On a delta printer's carriage, two rods hang from steel balls, one on each side. A single M3 screw runs through both balls and is tightened by a nut. Something must keep the balls apart.
- Ball centres: 50 mm apart. Each ball is 10 wide, with flat ends 4.2 across.
- The rods' sockets tilt up to 22° and need free air around the balls.
- The part lies in a plastic carriage that will be bored to suit. The carriage's nose is only 7.6 across near the balls and stops 1.5 short of them.
- The screw clamps with about 1 kN, which the plastic must not feel.
- All carriages must have the same spacing, or the head tilts.
- Quantity: 60 a year.

Plastic would creep under a steady 1 kN and let the balls go loose, so a metal tube takes the clamping from ball to ball. Its length is the ball spacing less one ball's width: 50 - 10 = 40 mm.

The outside is 5 mm. That covers the balls' 4.2 mm flats, yet leaves 1.3 mm of plastic around it in the 7.6 mm nose and stays slim beside the tilting sockets. The 3.2 mm bore passes the screw with little play. The section is 0.785 x (25 - 10.2) = 11.6 mm², so the clamp stresses it to 86 MPa. Under the balls' smaller flats it is about 170 MPa, still below the 275 MPa at which 6061-T6 yields.

It is turned from bar. Facing both ends sets the length that matters, and drilling from each end to the middle keeps the long, thin hole true.

The part in CadQuery (millimetres):

```python
"""Ball spacer."""

import cadquery as cq

PAIR = 50
BALL_W = 10
LUG = (PAIR - BALL_W) / 2
SPACER_D, SPACER_BORE = 5, 3.2  # between the upper balls

length = 2 * LUG
start = -LUG

result = (
    cq.Workplane("XY", origin=(0, 0, start))
    .circle(SPACER_D / 2)
    .circle(SPACER_BORE / 2)
    .extrude(length)
)
```
